In a robot joint, wires pass along the axis through a hollow motor shaft spinning at 3,000 rpm. This part shields them and turns with the slow output. Depths run inward from the output flange's outer face.

- Output flange: bore Ø15.5 from 1.5 to 7 mm, under a Ø17.8 recess. It must hold the part fast.
- O-ring, 15 × 1, at 17.6 to 19 mm; it seals grease.
- Ball bearing, bore 15, at 35.5 to 39.5 mm. No fitting force may pass its balls.
- Motor shaft and its code ring: bore Ø14, from 40.5 to 118.6 mm.
- Circuit board: Ø14 hole, back face at 121.6 mm.
- Output code ring: bore Ø12.2, 5 mm long, fitted from the inner end by a set screw. Its track must stand 1.4 mm behind the board.
- Wire guard, fixed to the board: Ø6.5 eye, from 128.6 mm. It keeps the wires off the tube's inner mouth.
- Wires: four AWG20 and three AWG26, twisting up to a turn.
- Fitted from outside. 800 a year.

Everything here is round and on one axis, so I turn it from 6061 bar in steps that only get smaller from the outer end. That lets it slide in from outside.

A Ø17.4 head, 1.5 mm thick, stops in the flange's recess. Behind it a Ø15.53 seat presses into the 15.5 bore. The next length is Ø14.98: smooth under the O-ring, and 0.024 mm loose in the ball bearing, so it slides through without loading the balls and can be bonded there.

The O-ring already lies in its groove, at about Ø14.6, when the tube slides in. A rise from Ø13 to Ø14.98 within 0.6 mm would be a 59° slope with a sharp corner, which can cut the ring. So the Ø14.98 runs down to Ø14.4 in a cone at 20° to the axis, from 39 to 39.8 mm, with its corners broken by 0.1 mm and polished round; the ball bearing still sits on 3.4 of its 4 mm.

From the motor shaft on, the tube is Ø13, which leaves 0.5 mm all round between it and the spinning bore. A shoulder at 123 mm sets the code ring's gap without adjustment, and the last 5 mm carry the ring on Ø12.17.

The 9 mm bore leaves the wires loose enough to twist, and its outer mouth is broken by 1.5 mm so that they don't chafe. At the inner mouth, broken by only 0.3 mm, the guard's eye keeps them off the edge.

CAD program (FreeCAD, mm):

```python
"""Large cable tube. z runs outward along the axis, and the output flange's outer face lies at z = 11: a depth in the brief is 11 - z."""

import math
import FreeCAD as App
import Part
from FreeCAD import Vector

SNUG = 0.012
SLIP = 0.015
EASY = 0.04
PRESS = 0.015
BOARD_T = 1.6
WINDING_GAP = 1
ENCODER_ROOM = 7
CODE_L = 5
TRACK_GAP = 1.4
TUBE_HEAD = 1.5


class LARGE:
    spline_w = 7.5
    spline_back = -37
    cup_l = 29
    race_w = 12
    web = 7
    tube_r = 7.5
    way_r = 4.5  # bore of the cable tube
    bearing = (6804, 10, 16, 7)  # number, bore radius, outer radius, width
    seal = (14, 4)  # outer radius, width
    stack = 18
    winding = 4.5
    brake_l = 15

    code_seat_r = way_r + 1.6
    stem_r = way_r + 2
    tube_seat_r = tube_r + 0.25
    spline_front = spline_back + spline_w
    boss_z = spline_back + cup_l
    face_z = boss_z + race_w
    front_z = face_z + web
    wall_back = spline_back - 1.5 - seal[1] - bearing[3]
    stack_front = wall_back - WINDING_GAP - winding
    stack_back = stack_front - stack
    cover_front = stack_back - winding - WINDING_GAP
    cover_back = cover_front - bearing[3] - 1.5
    brake_back = cover_back - brake_l
    board_front = brake_back - ENCODER_ROOM
    board_back = board_front - BOARD_T


def corners(points):
    """An outline of (u, v); a third number breaks that corner."""
    out = []
    for before, p, after in zip(points[-1:] + points[:-1], points, points[1:] + points[:1]):
        if len(p) == 2:
            out.append(p)
        else:
            out += [tuple(a + (b - a) * p[2] / math.dist(p[:2], q[:2]) for a, b in zip(p[:2], q)) for q in (before, after)]
    return out


def section(points):
    """The half section (radius, z) of a round piece, to revolve about z."""
    outline = [Vector(r, 0, z) for r, z in corners(points)]
    return Part.Face(Part.makePolygon(outline + outline[:1]))


def cable_tube_profile(j):
    """Its head stops in the output flange; a shoulder behind the board sets the output ring's gap. It slides through the pilot bearing, whose bore is wetted with retaining compound."""
    shoulder, journal_r, seat_r, head_r, head_z = j.board_back - TRACK_GAP, j.tube_r - SNUG, j.tube_seat_r + PRESS, j.tube_r + 1.2, j.front_z - TUBE_HEAD
    stem_r = min(j.stem_r, j.tube_r - EASY)
    lead_r = max(stem_r, j.tube_r - 0.3)  # small end of the 20 degree cone that opens the O-ring; its corners are polished round
    return [(j.way_r, shoulder - CODE_L, 0.3), (j.code_seat_r - SLIP, shoulder - CODE_L, 0.3), (j.code_seat_r - SLIP, shoulder), (stem_r, shoulder), (stem_r, j.spline_front + 0.4),
            (lead_r, j.spline_front + 0.7, 0.1), (journal_r, j.spline_front + 1.5, 0.1), (journal_r, j.face_z), (seat_r, j.face_z + 0.5), (seat_r, head_z), (head_r, head_z), (head_r, j.front_z), (j.way_r, j.front_z, TUBE_HEAD)]


j = LARGE
profile = cable_tube_profile(j)

result = section(profile).revolve(Vector(0, 0, 0), Vector(0, 0, 1), 360)
Part.show(result)
```
